This is the last gear on the hollow shaft that rolls a robot's forearm through ±300°. It is driven by a 14-tooth pinion of module 2.5, 20°, with a profile shift of +0.3, whose axis is 146.25 mm away. Measured backward from the shaft's shoulder that the gear is clamped against (110 mm across), which lies flush with the shim round it (124 mm outside): the housing wall begins at 2 mm, the pinion's teeth run from 3 to 59 mm, and the shaft's seat, 100.08 mm in diameter, ends at 51 mm. Behind it a lock nut, 125 mm across, draws the gear tight. The shaft has two opposite keys, 28 mm wide, 56 mm long with round ends, whose tops lie 56 mm from the axis. Peak torque is 2,500 Nm, in oil. The maker hobs gears but cannot grind flanks. 1,000 a year.

The centre distance fixes the pitch radius at 146.25 − 17.5 = 128.75 mm, which is 103 teeth. A shift of −0.3 matches the pinion's and keeps that distance.

I use 16MnCr5: turned, broached, hobbed and case-hardened, with the bore ground afterwards. The teeth are 52 mm wide, 2 mm inside the pinion's at each end. At peak the tooth force is 2,500 / 0.129 = 19.4 kN, about 340 MPa at the root, which a hardened case bears. As the flanks stay unground, the teeth are cut 0.1 mm thin to leave room for distortion.

A 5 mm hub, 124 mm across, stands against the shoulder and the shim and holds the teeth 3 mm off the housing wall. The total length of 57 mm overhangs the seat by 6 mm, so the nut bears on the gear and not on the shaft.

The 100 mm bore is shrunk on with 0.08 mm. Two keyways share the torque: 25 kN each, about 150 MPa on the keys' straight flanks. One alone would see double.

CAD program (build123d, mm):

```python
"""Roll wheel. Its axis is z, and backward is -z; the face that stands against the shoulder and the shim lies at z = -156."""

import math
from typing import NamedTuple
from build123d import *

O, X, Y, Z = Vector(0, 0, 0), Vector(1, 0, 0), Vector(0, 1, 0), Vector(0, 0, 1)
CUT = Mode.SUBTRACT
PITCH = {3: 0.5, 4: 0.7, 5: 0.8, 6: 1, 8: 1.25, 10: 1.5, 12: 1.75, 16: 2, 20: 2.5}


class Holes(NamedTuple):
    """Holes that start at spots; way points out of the metal. A counterbore stands sink above them, and the drill's point tip below."""
    name: str
    spots: tuple
    way: Vector
    d: float
    depth: float
    thread: int = 0
    reach: float = 0
    sink_d: float = 0
    sink: float = 0
    reamed: bool = False
    fine: float = 0
    tip: float = 0

    @property
    def pitch(self):
        return self.fine or PITCH[self.thread]

    def moved(self, place):
        return self._replace(spots=tuple(point(place, s) for s in self.spots), way=heading(place, self.way))

    def mating(self, thick):
        """The same holes through the flange that lies on them."""
        return self._replace(way=-self.way, depth=thick + 1, tip=0)


class Seat(NamedTuple):
    """A round machined recess or face that stands height above its floor; cored is open already, and the mouth has a lead-in."""
    name: str
    floor: Vector
    way: Vector
    d: float
    height: float
    cored: float = 0
    mouth: float = 0


class Groove(NamedTuple):
    """A circlip's groove in a bore; it stands height above its floor."""
    name: str
    floor: Vector
    way: Vector
    d: float
    height: float


class Flat(NamedTuple):
    """A rectangular machined face, with corners of the cutter's radius."""
    name: str
    floor: Vector
    way: Vector
    length: float
    width: float
    height: float
    corner: float = 11


class Gear(NamedTuple):
    module: float
    teeth: int
    width: float
    shift: float = 0

    @property
    def radius(self):
        return self.module * self.teeth / 2

    @property
    def tip(self):
        return self.radius + self.module * (1 + self.shift)

    @property
    def backlash(self):
        return 0.04 * self.module


def across(way):
    return Y if abs(way.X) > 0.9 else X


def plane(origin, way, along=None):
    return Plane(origin, x_dir=along or across(way), z_dir=way)


def point(place, spot):
    return Vector(*(round(v, 6) for v in (place * Pos(spot)).position))


def heading(place, way):
    return Vector(*(round(v, 9) for v in (place * Pos(way)).position - place.position))


def polar(radius, angle):
    return radius * math.cos(math.radians(angle)), radius * math.sin(math.radians(angle))


def oblong(u0, u1, v0, v1, corner=0):
    return [(u0, v0, corner), (u1, v0, corner), (u1, v1, corner), (u0, v1, corner)]


LEAD = 0.8  # lead-in chamfers
N7 = 0.02  # here only a margin for finding the profile's points on the bore, which is drawn at its full size
ROLL_WHEEL = Gear(2.5, 103, 52, -0.3)
REAR_SEAT = -130
ROLL_WHEEL_X = -161
REAR_BEARING = (110, 150, 25)
LAY_SHIM = ROLL_SHIM = 1  # ground to the preload of the taper bearings
WHEEL_SEAT = 100


def corners(points):
    """The corners of a closed outline as (in, middle of the arc, out). A third number rounds a corner, or chamfers it if it is negative."""
    out = []
    for before, here, after in zip([points[-1], *points], points, [*points[1:], points[0]]):
        p, size = Vector(*here[:2]), here[2] if len(here) > 2 else 0
        a, b = (Vector(*before[:2]) - p).normalized(), (Vector(*after[:2]) - p).normalized()
        half = math.radians(a.get_angle(b)) / 2
        back = size / math.tan(half) if size > 0 else -size
        out.append((p + a * back, p + (a + b).normalized() * (size / math.sin(half) - size) if size > 0 else None, p + b * back))
    return out


def outline(points):
    turns = corners(points)
    with BuildSketch(mode=Mode.PRIVATE) as sketch:
        with BuildLine():
            for (start, middle, end), following in zip(turns, [*turns[1:], turns[0]]):
                if middle is not None:
                    ThreePointArc(start, middle, end)
                elif start != end:
                    Line(start, end)
                if end != following[0]:
                    Line(end, following[0])
        make_face()
    return sketch.sketch


def level(axis, at):
    """The sketch plane across an axis: (y, z), (x, z) or (x, y)."""
    return Plane.YZ.offset(at) if axis == X else Plane.XZ.offset(-at) if axis == Y else Plane.XY.offset(at)


def slab(points, axis, start, end, edges=(0, 0), mode=Mode.ADD, at=O):
    """Extrudes an outline along an axis, and rounds the edges of its two ends."""
    with BuildPart(mode=Mode.PRIVATE) as block:
        extrude(Pos(at) * level(axis, start).location * outline(points), end - start, dir=axis)
        for index, radius in zip((0, -1), edges):
            if radius:
                fillet(block.faces().sort_by(Axis(O, axis))[index].edges(), radius)
    add(block.part, mode=mode)


def revolved(profile, centre=O, way=Z):
    with BuildPart(mode=Mode.PRIVATE) as body:
        revolve(Plane.XZ * outline(profile), Axis.Z)
    return plane(centre, way).location * body.part


def turned(profile, centre=O, way=Z, mode=Mode.ADD):
    """Revolves a profile of (radius, height) about way."""
    add(revolved(profile, centre, way), mode=mode)


def tube(bore, outer, start, end, edge=0):
    """The profile of a plain ring or, without a bore, of a pin."""
    return [(bore / 2, start, edge if bore else 0), (outer / 2, start, edge), (outer / 2, end, edge), (bore / 2, end, edge if bore else 0)]


def machine(*cuts):
    """Takes seats, flats and holes out of the piece."""
    pockets, drills = [], []
    for cut in cuts:
        if isinstance(cut, Flat):
            pockets.append(extrude(plane(cut.floor, cut.way) * outline(oblong(-cut.length / 2, cut.length / 2, -cut.width / 2, cut.width / 2, cut.corner)), cut.height, dir=cut.way, mode=Mode.PRIVATE))
        elif isinstance(cut, Groove):
            drills.append(revolved(tube(0, cut.d, 0, cut.height), cut.floor, cut.way))
        elif isinstance(cut, Seat):
            r = cut.d / 2
            mouth = [(r, cut.mouth - LEAD), (r + LEAD + cut.height - cut.mouth, cut.height)] if cut.mouth else [(r, cut.height)]
            pockets.append(revolved([(0, 0), (r, 0), *mouth, (0, cut.height)], cut.floor, cut.way))
    for cut in (c for c in cuts if isinstance(c, Holes)):
        r = (cut.thread or cut.d) / 2
        thread = [(cut.d / 2, -cut.reach), (r, -cut.reach)] if cut.thread else []
        top = [(r, 0), (cut.sink_d / 2, 0), (cut.sink_d / 2, cut.sink), (0, cut.sink)] if cut.sink else [(r, 0), (0, 0)]
        drill = revolved([(0, -cut.depth - cut.tip), (cut.d / 2, -cut.depth), *thread, *top], O, cut.way)
        drills += [Pos(spot) * drill for spot in cut.spots]
    for tools in filter(None, (pockets, drills)):
        add(tools, mode=CUT)


def teeth(gear, start):
    """Cuts the gaps of an involute gear from z = start; a tooth lies on +x."""
    m, angle = gear.module, math.radians(20)
    base, root = gear.radius * math.cos(angle), gear.tip - 2.25 * m
    tooth = (math.pi * m / 2 + 2 * gear.shift * m * math.tan(angle) - gear.backlash) / (2 * gear.radius) + math.tan(angle) - angle
    low = max(base, root)

    def flank(r):
        roll = math.acos(min(base / r, 1))
        return polar(r, 180 / gear.teeth - math.degrees(tooth - math.tan(roll) + roll))

    side = [flank(low + (gear.tip + 0.25 * m - low) * f) for f in (0, 0.1, 0.3, 0.6, 1)]
    other, foot = [(x, -y) for x, y in side], flank(root)
    with BuildSketch(Plane.XY.offset(start), mode=Mode.PRIVATE) as gap:
        with BuildLine():
            Spline(*side)
            Spline(*other)
            Line(side[-1], other[-1])
            Polyline(*([side[0], foot, (foot[0], -foot[1]), other[0]] if root < base else [side[0], other[0]]))
        make_face()
    cutter = extrude(gap.sketch, gear.width, dir=Z, mode=Mode.PRIVATE)
    add([Rot(Z=(k + 0.5) * 360 / gear.teeth) * cutter for k in range(gear.teeth)], mode=CUT)


def key_top(shaft, width):
    """From the axis to the floor of a DIN 6885 keyway in a hub."""
    return shaft / 2 + {6: 2.8, 8: 3.3, 28: 6.4}[width]


def keyway(shaft, width, start, end, twin=False):
    slab(oblong(-twin * key_top(shaft, width), key_top(shaft, width), -width / 2, width / 2), Z, start, end, mode=CUT)


NUT_FACE, WHEEL_SHOULDER = ROLL_WHEEL_X - ROLL_WHEEL.width, REAR_SEAT - REAR_BEARING[2] - ROLL_SHIM  # the nut clamps the wheel, which is shrunk on, against the shoulder
SHAFT_KEYS = [Flat("key seat", way * (WHEEL_SEAT / 2 - 10) + Z * (WHEEL_SHOULDER - 28.5), way, 28, 56, 12, 14) for way in (X, -X)]
ROLL_WHEEL_PROFILE = [(WHEEL_SEAT / 2, NUT_FACE), (ROLL_WHEEL.tip, NUT_FACE), (ROLL_WHEEL.tip, ROLL_WHEEL_X), (62, ROLL_WHEEL_X), (62, WHEEL_SHOULDER), (WHEEL_SEAT / 2, WHEEL_SHOULDER, -LEAD)]
profile = ROLL_WHEEL_PROFILE
gear = ROLL_WHEEL
bore = WHEEL_SEAT
key = SHAFT_KEYS[0].length
cuts = ()
twin = True

with BuildPart() as piece:
    turned(profile)
    if key:
        heights = [p[1] for p in profile if abs(2 * p[0] - bore) < 2 * N7]
        keyway(bore, key, min(heights), max(heights) - (5 if profile[0][0] == 0 else 0), twin)
    machine(*cuts)
    teeth(gear, min(p[1] for p in profile if p[0] == gear.tip))

result = piece.part
```
